Grit picked up by a slatted tread must not fall into the wheel's drive, so each of the wheel's eight bays needs a skin beneath the slats. Seen from the axle, the ribs that support it end at 229.3 mm radius and the slats begin at 229.8 mm. A bay is 115.2 mm wide between two rim rings and runs 45° from the middle of one ABS cross tie to the next. The ties are 24 mm wide with their tops at 229.2 mm. Each has a socket in the middle of its top, 11 mm across at the mouth, which must stay open, and an opening 17.6 mm wide on either side of it. The slats press on the skin over the ribs with up to 80 N. Eight a year.

Ribs and slats leave 0.5 mm, so the skin is 0.5 mm ABS sheet, which can be solvent-welded to ABS ties. Over the ribs it is only squeezed, so it needs no stiffness of its own.

I laser-cut it flat and bend it warm over a form. Bent cold, it would keep pulling at its glued ends.

Each piece covers 44.9°, which leaves 0.4 mm between neighbours, so the last one has room at its ends. That seam runs across the ties' openings, where solvent cement has to fill it; this needs a look after gluing. The 0.1 mm between tie and skin is room for the cement.

At the middle of each end is half of an 11.4 mm hole. Two neighbours together clear the socket's 11 mm mouth.

Across the bay the piece is 114.8 mm wide. At 115.2 mm, just like the space between the rim rings, it would have no room, and one cut slightly over size would jam or buckle. The smaller width leaves 0.2 mm along each ring, to be filled with solvent cement like the seams.

The model, in CadQuery:

```python
"""Liner. Shuts the wheel under the slats, from the middle of one tie to the middle of the next."""

import math
import cadquery as cq

STUD_H = 1.8
PLATE = 3.2
PLAY = 0.2  # room along each rim ring
R = 240
TREAD_W = 128
SLAT_T = 8.4
SLAT_R = R - STUD_H - SLAT_T  # underside of the slats
RIM_T = 2 * PLATE
EDGE_Y = TREAD_W / 2
RIM_Y = EDGE_Y - RIM_T
SPOKES = 8
LINER_T = 0.5
LINER_GAP = 0.1
LINER_R = SLAT_R - LINER_T
SOCKET_D = 9


def polar(radius, angles):
    """Places on a circle, clockwise from the top."""
    return [(radius * math.sin(math.radians(a)), radius * math.cos(math.radians(a))) for a in angles]


def sector(outer, inner, angle):
    """A part of a ring, clockwise from the top."""
    outer_start, outer_mid, outer_end = polar(outer, (0, angle / 2, angle))
    inner_start, inner_mid, inner_end = polar(inner, (0, angle / 2, angle))
    return (
        cq.Workplane("XY")
        .moveTo(*outer_start)
        .threePointArc(outer_mid, outer_end)
        .lineTo(*inner_end)
        .threePointArc(inner_mid, inner_start)
        .close()
    )


LINER_ARC, LINER_W, LINER_NOTCH = 360 / SPOKES - LINER_GAP, 2 * (RIM_Y - PLAY), SOCKET_D + 2.4

part = sector(SLAT_R, LINER_R, LINER_ARC).extrude(LINER_W / 2, both=True)
for x, y in polar(LINER_R, (0, LINER_ARC)):
    notch = cq.Workplane(cq.Plane(origin=(x, y, 0), xDir=(0, 0, 1), normal=(x, y, 0)))
    part = part.cut(notch.circle(LINER_NOTCH / 2).extrude(PLATE / 2, both=True))

result = part
```
